Needed: 200 hinge pins a year, two per animatronic neck. Each joins the eye of a linear drive to a folded sheet bracket and lets the drive rock about 12° in all.

- Bracket: two cheeks, 14 mm over their outsides and up to 14.4 mm with the scatter of the folds; sheet 1.21 mm; holes 3.0 mm.
- Eye: 8 mm wide, centred between the cheeks, with plastic bushes of 3.1 mm bore.
- The drive's case lies 5 mm from the pin's axis and overhangs both cheeks.
- Load: 50 N across the pin, either way.
- The workshop must be able to free the pin from one side with hand tools, and it must not work loose in use.
- Dry indoor air.

With the load spread over the 8 mm eye and the cheeks 12.8 mm apart, the pin bends with 25 × (6.4 − 2) = 110 N·mm. At 2.96 mm diameter that gives 43 MPa, low for stainless 303, which also needs no coating that could rub off in the holes.

One end has a head 4.5 mm in diameter and 0.9 mm thick. The other has a groove 2.3 mm in diameter and 0.7 mm wide for an E-clip, which a small screwdriver removes. Head and clip, 6 mm across, both fit under the case at 5 mm from the axis.

The groove starts 14.4 mm from the head, so the clip still goes on when the folds come out wide. A 1 mm tip beyond the groove supports the clip, and its 0.3 mm chamfer leads the pin through the bushes. Shank and groove are turned in one chucking.

The model, in CadQuery:

```python
"""Bracket pin. z = 0 is the underside of the head, the shank points up."""

import cadquery as cq

EDGE = 0.3  # broken edges and small lead-ins
LEAD = 0.5  # chamfer on the head's outer edge
BRACKET_W = 14
PIN_D = 3
PIN_PLAY = 0.04
PIN_HEAD_D = 4.5
PIN_HEAD_H = 0.9
CLIP_GROOVE = 2.3
CLIP_SLOT = 0.7
PIN_TIP = 1
PIN_GRIP = BRACKET_W + 0.4  # room for the scatter of the two folds
PIN_L = PIN_GRIP + CLIP_SLOT + PIN_TIP


def ring(d, bore, height):
    return cq.Workplane("XY").circle(d / 2).circle(bore / 2).extrude(height)


head = (
    cq.Workplane("XY")
    .circle(PIN_HEAD_D / 2)
    .extrude(-PIN_HEAD_H)
    .faces("<Z")
    .edges()
    .chamfer(LEAD)
)
shank = (
    cq.Workplane("XY")
    .circle((PIN_D - PIN_PLAY) / 2)
    .extrude(PIN_L)
    .faces(">Z")
    .edges()
    .chamfer(EDGE)
)
pin = head.union(shank).cut(
    ring(PIN_HEAD_D, CLIP_GROOVE, CLIP_SLOT).translate((0, 0, PIN_GRIP))
)

result = pin
```
